A piezo stack pushes against a seat in a steel flexure. This piece goes between them, at the end that is not adjustable.
- Stack end: flat, 7 x 7 mm.
- Seat: a notch 7.04 mm wide and 0.7 mm deep, running the full 8 mm height of the flexure, with 0.15 mm radii in its corners.
- From stack end to notch floor is 1.2 mm. What varies from unit to unit, up to 0.04 mm either way, is taken up by a sliding wedge at the stack's other end.
- Compression: 570 N at rest, 2,000 N at worst.
- If the flexure is pulled away, no tension may reach the ceramic.
- Dry room air, 10 to 40 °C. 200 a year.

The piece only ever sees compression, so a plain prism will do: 7 mm wide, 8 mm high and 1.2 mm thick, wire-cut from 7075 plate. At 2,000 N the 7 x 7 mm stack face presses on it with 41 MPa, far below the alloy's yield of about 500 MPa.

Every cap is cut to the same 1.2 mm, since the wedge at the other end makes up the differences between units. The face toward the stack is bonded to the ceramic. The other face lies dry in the notch, so a pull opens that joint and leaves the ceramic alone. Its two long edges are chamfered 0.2 mm to clear the 0.15 mm radii; with sharp edges the cap would ride on them and not reach the floor.

The model, in build123d:

```python
"""End cap. Bonded to the stack at x = 0. It lies dry in its seat, which lifts off under an overload and cannot pull the ceramic."""

from build123d import *

MECH_H = 8
STACK_W = 7
CAP_T = 1.2
CAP_EDGE = 0.2


def cap_outline():
    x, y = -CAP_T, STACK_W / 2
    return [(0, -y), (0, y), (x + CAP_EDGE, y), (x, y - CAP_EDGE), (x, CAP_EDGE - y), (x + CAP_EDGE, -y)]


with BuildPart() as cap:
    with BuildSketch():
        Polygon(cap_outline(), align=None)
    extrude(amount=MECH_H)

result = cap.part
```
